Body of a pneumatic gripper: guides two steel jaws over 60 mm and forms their cylinders. Datum: middle of the mounting face, x along, z up. The second half is the first turned 180° about z.

- Jaw, y −26: foot 28 x 15.92, neck 16.92, sole z 58.04, top z 84, x −74 to 89 over its travel; 3,000 N pull.
- Its driver: 16.5 wide, down to z 21.75, x −87 to −14.
- Cylinder axis y −26, z 30: 40 mm piston, x 2.5 to 80, 8 bar.
- Gland: M28 x 1, pilot 30, flange seat x −3.
- Cover: 41.2 stepping to 41.9, x 81 to 85.6; ring DIN 472-42.
- Pinion, tip 28, on a 10 mm pressed axle at the centre; M32 x 1.5 lid.
- Mounting: M10 at x ±42, 8 mm pins at x ±60.
- G1/8 air; 4 mm magnetic switches.
- Within 200 x 115 x 95; 400 a year.

At 400 a year I mill it from a 6061-T6 block, since slots and bores need cutting anyway. A hard coat gives the steel jaws a surface to slide on.

The T-slots run right through, 28.6 x 16 under 8 mm lips, so jaws enter from the ends. A narrower slot below each clears the driver and stops at x −12.7, 1.3 beyond its travel.

The cylinder is bored from one end and steps down from 42 to 41.3 to 40 by cones. The cover's O-ring passes the ring groove before it is squeezed, and the piston seal passes the air feed likewise. Sealing bores are cut 0.04 over size for the coat.

At 102 wide, 5 mm of wall stays outside each bore. Air runs in drilled galleries along the port face, plugged at their mouths. The switch groove lies 2.6 mm from the running bore, close to the piston that trips the switch.

The model, in build123d:

```python
"""Housing."""

import math
from collections import namedtuple
from build123d import *

LENGTH, WIDTH, HEIGHT = 180, 102, 82
EDGE_R = 4
EDGE_BREAK = 0.4
LEAD_IN = 0.5
STROKE = 60
COAT_ROOM = 0.04  # sealing bores are cut this much over size; the hard coat takes 0.03 of it
GUIDE_Y = 26
NECK_W = 17
FOOT_SLOT_W, FOOT_SLOT_H = 28.6, 16
FLOOR_Z = 58
LIP_Z = FLOOR_Z + FOOT_SLOT_H
LIP_CHAMFER = 0.7
DRIVER_SLOT_Z = 21
JAW_L = 103
NOSE_X = 29
TAIL_X = NOSE_X - JAW_L
OVERTRAVEL = 1.3  # room for the buffer's give and the cover's end float
DRIVER_SLOT_END_X = TAIL_X + STROKE + OVERTRAVEL
AXIS_Z = 30
BORE_D = 40
BORE_END_X = -3
BORE_LEAD_X, BORE_LEAD_ANGLE = 74, 15  # where the running bore ends
MOUTH_D, MOUTH_CHAMFER = 42, 1  # the cover's O-ring, 41.9 across, passes it untouched
COVER_SEAT_D = 41.3  # the air feed opens into it, clear of the piston seal, 41 across
COVER_LEAD_X, COVER_LEAD_ANGLE = 84.6, 30  # leads the O-ring in and stops the cover
RING_GROOVE_D = 44.5
RING_GROOVE_W = 1.85
RING_GROOVE_X = 85.65  # the cover has 0.15 of end float; the rim outside the groove is 2.5 wide and takes 3 MPa at 8 bar
CORD_LAND = 1.2
ROD_GUIDE_D = 30
GUIDE_SEAT_DEPTH = 4.8
GUIDE_LEAD_ANGLE = 20
AXLE_D = 10
AXLE_SEAT_L = 18
NIPPLE_X, NIPPLE_RECESS_D, NIPPLE_RECESS_DEPTH = 22, 8.5, 2
NIPPLE_HOLE_D, NIPPLE_HOLE_DEPTH = 6, 16
GREASE_WAY_D, GREASE_WAY_X, GREASE_WAY_Z, GREASE_WAY_H = 20, 11, 67, 3
Thread = namedtuple("Thread", "d pitch core depth drilled sink")
PORT = Thread(9.728, 0.907, 8.8, 9.8, 11.5, 10.5)  # G1/8, ISO 228; 7.5 of full thread behind the tap's lead, for the studs of ISO 16030
LID_THREAD = Thread(32, 1.5, 30.5, 11, HEIGHT - FLOOR_Z, 32.4)
GUIDE_THREAD = Thread(28, 1, 27, 7, 8.7, 28.2)  # from the floor of the guide's seat
MOUNT_THREAD = Thread(10, 1.5, 8.5, 15, 47, 10.6)
END_THREAD = Thread(5, 0.8, 4.2, 8, 11, 5.5)
BRACKET_THREAD = Thread(5, 0.8, 4.2, 6, 7.2, 7)
BASE_PORT = Thread(5, 0.8, 4.2, 6.8, 8.5, 5.5)
PLUG_M5 = Thread(5, 0.8, 4.2, 6.4, None, 5.6)
DEEP_PLUG = PLUG_M5._replace(depth=7.4)
PLUG_M6 = Thread(6, 1, 5, 7.7, None, 6.4)
CROSSING_PLUG = PLUG_M6._replace(depth=7)  # the near bore's wall is 5 thick, so its plug engages 0.8 d; it takes 23 N at 8 bar
MOUNT_XS, MOUNT_BORE_D = (-42, 42), 14
MOUNT_BORE_DEPTH = 37
DOWEL_XS, DOWEL_D, DOWEL_DEPTH = (-60, 60), 8, 10  # H7, for ISO 8734 pins
END_HOLE_Y, END_HOLE_Z, END_HOLE_LOW_Z = 42, 51, 14
END_HOLES = [(0, END_HOLE_LOW_Z), (0, END_HOLE_Z), (END_HOLE_Y, END_HOLE_Z), (-END_HOLE_Y, END_HOLE_Z)]
BRACKET_XS, BRACKET_Z = (-74, 23), 55.5
NUT_SLOT_XS, NUT_SLOT_Z, NUT_SLOT_W, NUT_ENTRY_D = (-80.5, -19), 67.2, 3.6, 7.5
NUT_W, NUT_H, NUT_SLOT_DEPTH = 6, 2, 4  # for the M3 sliding nuts of the sensor blocks
SWITCH_X, SWITCH_Z = -16, 39.5
SWITCH_D, SWITCH_DEPTH, SWITCH_END_R = 4.2, 4.25, 1  # C-slot for 4 mm round switches, which slide in from the end and clamp under its lips
SWITCH_SLIT_W, SWITCH_LIP_BREAK = 3.2, 0.15
SWITCH_SLIT_DEPTH = 3.6
SWITCH_Y = SWITCH_DEPTH - SWITCH_D / 2 - WIDTH / 2
LABEL_X = -45.3
LABEL_Z = 30
LABEL_W = 21
LABEL_H = 19
LABEL_R = 3
LABEL_MARGIN, LABEL_RECESS = 0.5, 0.3
PORT_XS, CLOSE_Z, OPEN_Z = (0, 45), 8, 52
GALLERY_Z, FEED_X = 4.7, 78.7
GALLERY_Y = -41  # behind the full thread of the ports
FEED_POCKET_D, FEED_POCKET_W, FEED_POCKET_Z = 20, 3, 14
BASE_PORT_Y = 35
GALLERY_D, LINK_D, LINK_ANGLE = 4, 3.3, 20
CLOSE_STEP, OPEN_STEP, GALLERY_REACH = 69, 50, 56  # long galleries are stepped and meet from both sides
PLUG_SUNK = 0.2
Drilling = namedtuple("Drilling", "at along d depth plug sunk", defaults=(None, PLUG_SUNK))
X_END, Y_SIDE = LENGTH / 2, WIDTH / 2
LINK_WAY = (0, math.cos(math.radians(LINK_ANGLE)), -math.sin(math.radians(LINK_ANGLE)))
DRILLINGS = {
    "closing gallery, left": Drilling((-X_END, -END_HOLE_Y, GALLERY_Z), (1, 0, 0), PLUG_M5.core, GALLERY_REACH + 1, DEEP_PLUG, 1.2),
    "closing gallery, right": Drilling((X_END, GALLERY_Y, GALLERY_Z), (-1, 0, 0), PLUG_M6.core, CLOSE_STEP, PLUG_M6),
    "closing gallery, middle": Drilling((X_END - CLOSE_STEP, GALLERY_Y, GALLERY_Z), (-1, 0, 0), GALLERY_D, GALLERY_REACH),
    "near cover feed": Drilling((FEED_X, -Y_SIDE, GALLERY_Z), (0, 1, 0), PLUG_M5.core, Y_SIDE - GUIDE_Y + 4, PLUG_M5),
    "far cover feed, front": Drilling((-FEED_X, -Y_SIDE, GALLERY_Z), (0, 1, 0), PLUG_M5.core, Y_SIDE + 1, PLUG_M5),
    "far cover feed, back": Drilling((-FEED_X, Y_SIDE, GALLERY_Z), (0, -1, 0), PLUG_M5.core, Y_SIDE + 1, PLUG_M5),
    "base port link": Drilling((0, PORT.drilled - Y_SIDE, CLOSE_Z), (0, 1, 0), LINK_D, Y_SIDE - PORT.drilled - BASE_PORT_Y),
    "opening gallery, right": Drilling((X_END, GALLERY_Y, OPEN_Z), (-1, 0, 0), PLUG_M6.core, OPEN_STEP, PLUG_M6),
    "opening gallery, middle": Drilling((X_END - OPEN_STEP, GALLERY_Y, OPEN_Z), (-1, 0, 0), GALLERY_D, X_END - OPEN_STEP),
    "rod side link": Drilling((0, PORT.drilled - Y_SIDE - 1, END_HOLE_Z - 0.5), LINK_WAY, LINK_D, 12),
    "rod side crossing": Drilling((0, -Y_SIDE, AXIS_Z), (0, 1, 0), PLUG_M6.core, Y_SIDE + GUIDE_Y - BORE_D / 2 + 2, CROSSING_PLUG, -PLUG_SUNK),
}
BASE_PORTS = [(-BASE_PORT_Y, BASE_PORT), (BASE_PORT_Y, BASE_PORT._replace(drilled=14))]  # closing, opening
ON_BASE = (Align.CENTER, Align.CENTER, Align.MIN)
UNDER_TOP = (Align.CENTER, Align.CENTER, Align.MAX)
HALVES = (Location(), Rot(0, 0, 180))


def mouth(at, along):
    """The place of a hole or screw that enters at a point and runs along a direction."""
    return Plane(at, z_dir=-Vector(along)).location


def on_axis(x):
    """The place of a round piece on the near cylinder's axis, its z toward the cover."""
    return Location((x, -GUIDE_Y, AXIS_Z), (0, 90, 0))


def both(place):
    return [half * place for half in HALVES]


def chamfered_hole(d, depth, edge):
    """Cuts a hole with a 45 degree lead-in at the current locations."""
    Cylinder(d / 2, depth, align=UNDER_TOP, mode=Mode.SUBTRACT)
    Cone(d / 2, d / 2 + edge, edge, align=UNDER_TOP, mode=Mode.SUBTRACT)


def tapped(thread):
    """Cuts a countersunk, tapped hole at the current locations."""
    chamfered_hole(thread.d, thread.depth, (thread.sink - thread.d) / 2)
    if thread.drilled:
        Hole(thread.core / 2, thread.drilled)


def half_section(points):
    """The sketch of a round piece from (diameter, z) corners."""
    with BuildSketch(Plane.XZ) as section:
        with BuildLine():
            Polyline(*[(d / 2, z) for d, z in points], close=True)
        make_face()
    return section.sketch


def drilled(d, depth):
    """The room that a twist drill leaves under z = 0."""
    with BuildPart() as hole:
        revolve(half_section([(0, 0), (d, 0), (d, -depth), (0, -depth - 0.3 * d)]), Axis.Z)
    return hole.part


def mirrored(half):
    """A symmetric outline from its right half."""
    return half + [(-y, z) for y, z in reversed(half)]


def slot_outline(floor_z=None):
    """A T-slot across its length, about its own middle; with floor_z, the driver's slot under it too."""
    neck, foot, c = NECK_W / 2, FOOT_SLOT_W / 2, LIP_CHAMFER
    under = [(neck, floor_z), (neck, FLOOR_Z)] if floor_z else []
    return mirrored(under + [(foot, FLOOR_Z), (foot, LIP_Z), (neck + c, LIP_Z), (neck, LIP_Z + c), (neck, HEIGHT - c), (neck + 2 * c, HEIGHT + c)])


def cone(d, x, wide_d, angle):
    """The corners of a lead-in that opens from d at x."""
    return [(d, x), (wide_d, x + (wide_d - d) / 2 / math.tan(math.radians(angle)))]


CUT_GUIDE_D, CUT_BORE_D, CUT_SEAT_D, CUT_MOUTH_D = (d + COAT_ROOM for d in (ROD_GUIDE_D, BORE_D, COVER_SEAT_D, MOUTH_D))
GUIDE_SEAT_X = BORE_END_X - GUIDE_SEAT_DEPTH
GUIDE_LEAD = [(CUT_GUIDE_D, BORE_END_X - CORD_LAND), (CUT_GUIDE_D + 2 * CORD_LAND * math.tan(math.radians(GUIDE_LEAD_ANGLE)), BORE_END_X)]
BORE_LEAD = cone(CUT_BORE_D, BORE_LEAD_X, CUT_SEAT_D, BORE_LEAD_ANGLE)
COVER_LEAD = cone(CUT_SEAT_D, COVER_LEAD_X, CUT_MOUTH_D, COVER_LEAD_ANGLE)

with BuildPart() as housing:
    Box(LENGTH, WIDTH, HEIGHT, align=ON_BASE)
    fillet(housing.edges() - housing.edges().group_by(Axis.Z)[0], EDGE_R)

    for half in HALVES:
        cover_end = Plane(half * Plane.YZ.offset(X_END).location * Pos(-GUIDE_Y, 0))
        driver_end = Plane(half * Plane.YZ.offset(-X_END).location * Pos(-GUIDE_Y, 0))
        # T-slot
        with BuildSketch(driver_end):
            Polygon(*slot_outline(), align=None)
        extrude(amount=LENGTH, mode=Mode.SUBTRACT)
        # Driver slot: a flat floor, and a square end round the rod
        with BuildSketch(Plane(half * Pos(DRIVER_SLOT_END_X - X_END, -GUIDE_Y, DRIVER_SLOT_Z))):
            SlotOverall(LENGTH, NECK_W)
        extrude(amount=FLOOR_Z - DRIVER_SLOT_Z, mode=Mode.SUBTRACT)
        with BuildSketch(driver_end):
            with Locations((0, (AXIS_Z + FLOOR_Z) / 2)):
                SlotCenterToCenter(FLOOR_Z - AXIS_Z, NECK_W, rotation=90)
        extrude(amount=X_END + DRIVER_SLOT_END_X, mode=Mode.SUBTRACT)
        # Broken edges at both mouths
        for end, outline, way in ((driver_end, slot_outline(DRIVER_SLOT_Z), 1), (cover_end, slot_outline(), -1)):
            with BuildSketch(end):
                Polygon(*outline, align=None)
                offset(amount=EDGE_BREAK, kind=Kind.INTERSECTION)
            with BuildSketch(end.offset(way * EDGE_BREAK)):
                Polygon(*outline, align=None)
            loft(ruled=True, mode=Mode.SUBTRACT)

    # Cylinders: guide seat, bore, cover seat and ring groove, then the guide's thread
    bore = half_section([
        (0, GUIDE_SEAT_X), (CUT_GUIDE_D, GUIDE_SEAT_X), *GUIDE_LEAD, (CUT_BORE_D, BORE_END_X), *BORE_LEAD, *COVER_LEAD,
        (CUT_MOUTH_D, RING_GROOVE_X), (RING_GROOVE_D, RING_GROOVE_X), (RING_GROOVE_D, RING_GROOVE_X + RING_GROOVE_W),
        (CUT_MOUTH_D, RING_GROOVE_X + RING_GROOVE_W), (CUT_MOUTH_D, X_END - MOUTH_CHAMFER),
        (CUT_MOUTH_D + 2 * MOUTH_CHAMFER, X_END), (0, X_END)])
    for place in both(on_axis(0)):
        revolve(place * bore, Axis(place), mode=Mode.SUBTRACT)
    with Locations(*both(on_axis(GUIDE_SEAT_X))):
        tapped(GUIDE_THREAD)
    # Crescents that lead the closing air from the cross drillings into the cover seats
    with Locations(*both(Location((FEED_X, -GUIDE_Y, FEED_POCKET_Z), (0, 90, 0)))):
        Cylinder(FEED_POCKET_D / 2, FEED_POCKET_W, mode=Mode.SUBTRACT)

    # Jaw face: pinion pocket, axle seat, grease nipple, mounting counterbores
    with Locations((0, 0, HEIGHT)):
        tapped(LID_THREAD)
    with Locations((0, 0, FLOOR_Z)):
        chamfered_hole(AXLE_D, AXLE_SEAT_L + 1, LEAD_IN)
    with Locations((NIPPLE_X, 0, HEIGHT)):
        CounterBoreHole(NIPPLE_HOLE_D / 2, NIPPLE_RECESS_D / 2, NIPPLE_RECESS_DEPTH, NIPPLE_HOLE_DEPTH)
        chamfered_hole(NIPPLE_RECESS_D, NIPPLE_RECESS_DEPTH, EDGE_BREAK)
    with Locations((GREASE_WAY_X, 0, GREASE_WAY_Z)):
        Cylinder(GREASE_WAY_D / 2, GREASE_WAY_H, align=ON_BASE, mode=Mode.SUBTRACT)
    with Locations(*[(x, 0, HEIGHT) for x in MOUNT_XS]):
        chamfered_hole(MOUNT_BORE_D, MOUNT_BORE_DEPTH, EDGE_BREAK)

    # Mounting face: threads, dowel holes, hoseless ports
    with Locations(*[mouth((x, 0, 0), (0, 0, 1)) for x in MOUNT_XS]):
        tapped(MOUNT_THREAD)
    with Locations(*[mouth((x, 0, 0), (0, 0, 1)) for x in DOWEL_XS]):
        chamfered_hole(DOWEL_D, DOWEL_DEPTH, LEAD_IN)
    for y, thread in BASE_PORTS:
        with Locations(mouth((0, y, 0), (0, 0, 1))):
            tapped(thread)

    # End faces; on the right, the opening gallery takes the place of the last hole
    with Locations(*[mouth((-X_END, y, z), (1, 0, 0)) for y, z in END_HOLES], *[mouth((X_END, y, z), (-1, 0, 0)) for y, z in END_HOLES[:-1]]):
        tapped(END_THREAD)

    # Port face: ports, bracket threads, T-slot for the sensor blocks, recess for the label
    with Locations(*[mouth((x, -Y_SIDE, z), (0, 1, 0)) for x in PORT_XS for z in (CLOSE_Z, OPEN_Z)]):
        tapped(PORT)
    with Locations(*[mouth((x, -Y_SIDE, BRACKET_Z), (0, 1, 0)) for x in BRACKET_XS]):
        tapped(BRACKET_THREAD)
    for width, height in ((NUT_SLOT_W, NUT_SLOT_DEPTH), (NUT_W, NUT_H)):
        with BuildSketch(Plane.XZ.offset(Y_SIDE - NUT_SLOT_DEPTH)):
            with Locations((sum(NUT_SLOT_XS) / 2, NUT_SLOT_Z)):
                SlotCenterToCenter(NUT_SLOT_XS[1] - NUT_SLOT_XS[0], width)
        extrude(amount=height, mode=Mode.SUBTRACT)
    with Locations(mouth((NUT_SLOT_XS[0], -Y_SIDE, NUT_SLOT_Z), (0, 1, 0))):
        add(drilled(NUT_ENTRY_D, NUT_SLOT_DEPTH), mode=Mode.SUBTRACT)
    with BuildSketch(Plane.XZ.offset(Y_SIDE)):
        with Locations((LABEL_X, LABEL_Z)):
            RectangleRounded(LABEL_W + 2 * LABEL_MARGIN, LABEL_H + 2 * LABEL_MARGIN, LABEL_R + LABEL_MARGIN)
    extrude(amount=-LABEL_RECESS, mode=Mode.SUBTRACT)

    # Switch groove beside the near bore; the jaws are geared together, so that it serves for both
    with BuildPart(mode=Mode.SUBTRACT) as groove:
        with Locations(Location((SWITCH_X - SWITCH_END_R, SWITCH_Y, SWITCH_Z), (0, 90, 0))):
            Cylinder(SWITCH_D / 2, LENGTH, align=ON_BASE)
        fillet(groove.faces().sort_by(Axis.X)[0].edges(), SWITCH_END_R)
        for depth, taper in ((SWITCH_SLIT_DEPTH, 0), (SWITCH_LIP_BREAK, -45)):
            with BuildSketch(Plane.XZ.offset(Y_SIDE - depth)):
                with Locations((SWITCH_X + X_END, SWITCH_Z)):
                    SlotCenterToCenter(LENGTH, SWITCH_SLIT_W)
            extrude(amount=2 * depth, taper=taper)

    # Galleries and cross drillings
    for hole in DRILLINGS.values():
        with Locations(mouth(hole.at, hole.along)):
            add(drilled(hole.d, hole.depth), mode=Mode.SUBTRACT)
            if hole.plug:
                tapped(hole.plug)

result = housing.part
```
